Inside a pipette's inner body, three loose number rings need something to stand on. This part carries them in from below, stays put without tools and fills the blank lower end of the number window. 20,000 a year.

Take the lower edge of the two eyes in the body's wall as zero. The eyes are front and back, 3.4 mm wide and 3 mm high. The bore is 16.3 mm there and 15.95 mm at 17.5, where the rings must stand. The window shows everything from 11.5 up.

The lowest ring has an 11.6 mm bore and, at the back, a dog 2.4 mm wide and 1.2 mm long. It must not turn. A spring and a piston head, both 10 mm in diameter, work through the middle.

The load is only the rings' weight and shaking. Steam at 121 °C.

The part must snap in once and then stay keyed, so it is a black PP sleeve with its own spring arms, moulded in one piece.

It is 17.5 mm high, which puts the rings at their level and leaves a plain black wall behind the blank end of the window. The outside tapers from 16 to 15.7 mm to follow the bore. Inside, it narrows from 13 to 11.6 mm and clears the 10 mm piston head.

Two pairs of slits free an arm at front and back, each 3 mm wide and 10 mm long. Each arm ends in a ramped barb that stands about 0.4 mm beyond the bore. The arm is 1.8 mm thick at its root, so the bending strain is 1.5 x 1.8 x 0.4/10² = 1.1%, which PP takes easily. The barbs' flat undersides rest on the eyes' lower edges, and their sides stop the sleeve turning.

A notch in the top, 2.5 mm wide and 1.3 mm deep, takes the lowest ring's dog.

The model, in CadQuery:

```python
"""Ring retainer. It carries the stacked rings in, and two arms snap and key it; it fills the window's blank end."""

from math import radians, tan
import cadquery as cq

DRAFT = 0.5
LEAN = tan(radians(DRAFT))
BARB = 0.4
LEDGE_H = 58
RINGS, RING_L, RING_R, RING_BORE_R, DOG_W, DOG_L = 3, 6.2, 7.7, 5.8, 2.4, 1.2
RING_PLAY, RETAINER_H, RETAINER_R, ARM_W, ARM_L, SLIT = 0.4, 21.5, 8, 3, 10, 1.2
RING_H = LEDGE_H - RING_PLAY - RINGS * RING_L


def outline(*points):
    """A closed outline on XZ: the half section (r, z) of a round piece."""
    return cq.Workplane("XZ").polyline(points).close()


def dog_notch():
    """At the back of the retainer's top: it takes the lowest ring's dog, so that the ring can't turn."""
    return cq.Workplane("XY").center(0, RING_R).box(DOG_W + 0.1, RING_R, 2 * (DOG_L + 0.1))


high, barb_r = RING_H - RETAINER_H, RETAINER_R + 0.15 + BARB
barbs = (
    outline((RETAINER_R - 1, 0), (barb_r, 0), (barb_r, 0.4), (RETAINER_R - 0.1, 2), (RETAINER_R - 1, 2))
    .revolve(360, (0, 0, 0), (0, 1, 0))
    .intersect(cq.Workplane("XY").box(ARM_W, 3 * RETAINER_R, high))
)
slits = (
    cq.Workplane("XY")
    .rarray(ARM_W + SLIT, 1, 2, 1)
    .rect(SLIT, 3 * RETAINER_R)
    .extrude(ARM_L, taper=DRAFT)
)
result = (
    outline((RETAINER_R - 1.5, 0), (RETAINER_R, 0), (RETAINER_R - high * LEAN, high), (RING_BORE_R, high))
    .revolve(360, (0, 0, 0), (0, 1, 0))
    .union(barbs)
    .cut(slits)
    .cut(dog_notch().translate((0, 0, high)))
)
```
